Background: a shell for two pluggable network modules is open at the back until its connector is in. This part then closes it, pushed on from behind without tools. Coordinates in mm: x from the shell's mouth, y from its middle, z from its underside.

- The shell's walls have outer faces at y ±7.25, and its roof's top is at z 24.8.
- Catches 1.8 wide and 1.25 long stand 0.24 proud, their square edges facing forward. All are centred at x 60.6: on each wall at z 6.0 and 18.8, and on the roof at y 0.
- Each wall ends in a lug, 1.6 high, at z 12.4, reaching x 62.5.
- The connector's rear reaches x 62.2. Two modules may push it back with 62 N in all.
- The board's top is at z -0.25, with three plated 1.05 holes at x 62.375, y 0 and ±3.9.
- The seams at the sides and top must be covered against radio noise.
- Yearly need: 200,000.

The cover has to snap, shield and ground, all from one sheet. I take 0.25 mm nickel silver, stamped in a progressive die and left bare.

The back stands with its inner face at x 62.25, 0.05 behind the connector. Three flaps reach 3.6 mm forward over walls and roof and cover the seams. Their corners are mitred so that they clear each other.

Five windows, 2.0 x 1.45, drop over the catches with 0.05 of play at the holding edge. If the catches took the whole push, each would carry 62 / 5 = 12.4 N. The web ahead of a window is 1.0 mm long, so it shears at about 12.4 / (2 x 1.0 x 0.25) = 25 MPa.

Slots 1.8 high cut through the side bends take the two lugs.

Three pins on the lower edge have 1.9 shoulders that stop on the board, and eyes 1.2 wide that close in the 1.05 holes.

CAD program (FreeCAD, mm):

```python
"""Rear cover."""

import FreeCAD as App
import Part
from FreeCAD import Vector

T, BEND_R = 0.25, 0.2
PORT_W = 14.0
PORT_H = 8.95
DIVIDER_H = 6.4
LENGTH = 62.5
HALF_W = PORT_W / 2 + T
MID = T + PORT_H + DIVIDER_H / 2
HEIGHT = 2 * MID
LUG_H = 1.6
PLAY = 0.1
SNUG = 0.05
STANDOFF, SHOULDER_W = 0.25, 1.9
CAGE_PIN = dict(eye=(1.2, 1.7), slot=(0.55, 1.1), eye_z=-1.15, stem=(0.8, 0.48), tip_z=-2.7)
CATCH_W = 1.8
CATCH_L = 1.25
WINDOW_W, WINDOW_L = CATCH_W + 2 * PLAY, CATCH_L + 2 * PLAY
COVER_CATCH_X, COVER_CATCH_Z = 60.6, 6.4
FLAP_L, FLAP_MITRE, COVER_PIN_PITCH = 3.6, 2.75, 3.9
EPS = 0.001


def prism(points, direction):
    """Solid from a closed outline, extruded."""
    return Part.Face(Part.makePolygon(points + points[:1])).extrude(direction)


def rounded_block(length, width, height, z, bends, radius):
    """Block from the tips of the flaps backwards, with its bends rounded."""
    block = Part.makeBox(length, width, height, Vector(tip, -width / 2, z))
    edges = [e for e in block.Edges if e.CenterOfMass.x > tip + length - EPS]
    if bends == "sides":
        edges = [e for e in edges if abs(e.CenterOfMass.y) > EPS]
    else:
        edges = [e for e in edges if e.CenterOfMass.z > z + height - EPS]
    return block.makeFillet(radius, edges)


def needle(shoulder_w, shoulder_z, eye, slot, eye_z, stem, tip_z):
    """An eye-of-needle pin under its shoulder."""
    (low, high), (neck, tip) = shoulder_z, stem
    thickness = Vector(T, 0, 0)

    shank = prism(
        [Vector(0, -neck / 2, low), Vector(0, -tip / 2, tip_z), Vector(0, tip / 2, tip_z), Vector(0, neck / 2, low)],
        thickness,
    )
    tip_edges = [e for e in shank.Edges if e.CenterOfMass.z < tip_z + EPS and abs(e.CenterOfMass.y) > EPS]
    shank = shank.makeFillet(tip / 3, tip_edges)

    shoulder = Part.makeBox(T, shoulder_w, high - low, Vector(0, -shoulder_w / 2, low))

    ellipse = Part.Ellipse(Vector(0, 0, eye_z + eye[1] / 2), Vector(0, -eye[0] / 2, eye_z), Vector(0, 0, eye_z))
    bulge = Part.Face(Part.Wire(ellipse.toShape())).extrude(thickness)

    r = slot[0] / 2
    upper, lower = eye_z + slot[1] / 2 - r, eye_z - slot[1] / 2 + r
    outline = [
        Part.Arc(Vector(0, r, upper), Vector(0, 0, upper + r), Vector(0, -r, upper)),
        Part.LineSegment(Vector(0, -r, upper), Vector(0, -r, lower)),
        Part.Arc(Vector(0, -r, lower), Vector(0, 0, lower - r), Vector(0, r, lower)),
        Part.LineSegment(Vector(0, r, lower), Vector(0, r, upper)),
    ]
    hole = Part.Face(Part.Wire([g.toShape() for g in outline])).extrude(thickness)

    return shank.multiFuse([shoulder, bulge]).cut(hole)


tip, y = LENGTH - T / 2 - (FLAP_L - T / 2), HALF_W + T / 2
bend_x, top, top_w = LENGTH - T - BEND_R, HEIGHT - BEND_R - PLAY, PORT_W - PLAY

# back wall with the side flaps
cover = rounded_block(LENGTH - tip, 2 * (HALF_W + T), top - T / 2, T / 2, "sides", BEND_R + T).cut(
    rounded_block(LENGTH - T - tip, 2 * HALF_W, top - T / 2, T / 2, "sides", BEND_R)
)

# mitres of the side flaps
side_mitres = prism(
    [Vector(tip, -PORT_W, top - FLAP_MITRE), Vector(bend_x, -PORT_W, top), Vector(tip, -PORT_W, top)],
    Vector(0, 2 * PORT_W, 0),
)
cover = cover.cut(side_mitres)

# top flap
top_flap = rounded_block(LENGTH - tip, top_w, HEIGHT + T - MID, MID, "top", BEND_R + T).cut(
    rounded_block(LENGTH - T - tip, top_w, HEIGHT - MID, MID, "top", BEND_R)
)
cover = cover.fuse(top_flap)

# mitres of the top flap
top_mitre = prism(
    [
        Vector(tip, top_w / 2 - FLAP_MITRE, HEIGHT),
        Vector(bend_x, top_w / 2, HEIGHT),
        Vector(tip, top_w / 2, HEIGHT),
    ],
    Vector(0, 0, T),
)
cover = cover.cut(top_mitre).cut(top_mitre.mirror(Vector(0, 0, 0), Vector(0, 1, 0)))

# catch windows
window_x = COVER_CATCH_X + PLAY - SNUG  # most of the play lies behind the root
for z in (MID - COVER_CATCH_Z, MID + COVER_CATCH_Z):
    side_windows = Part.makeBox(
        WINDOW_L, 2 * PORT_W, WINDOW_W, Vector(window_x - WINDOW_L / 2, -PORT_W, z - WINDOW_W / 2)
    )
    cover = cover.cut(side_windows)
top_window = Part.makeBox(
    WINDOW_L, WINDOW_W, 4 * T, Vector(window_x - WINDOW_L / 2, -WINDOW_W / 2, HEIGHT + T / 2 - 2 * T)
)
cover = cover.cut(top_window)

# slots through the bends, for the body's lugs
slot_w, slot_h = 2 * (y - PORT_W / 2 + PLAY), LUG_H + 2 * PLAY
for slot_y in (-y, y):
    lug_slot = Part.makeBox(
        2 * (LENGTH - bend_x), slot_w, slot_h, Vector(bend_x, slot_y - slot_w / 2, MID - slot_h / 2)
    )
    cover = cover.cut(lug_slot)

pin = needle(SHOULDER_W, (-STANDOFF, T), **CAGE_PIN)
pins = [pin.translated(Vector(LENGTH - T, i * COVER_PIN_PITCH, 0)) for i in (-1, 0, 1)]

result = cover.multiFuse(pins).removeSplitter()
Part.show(result)
```
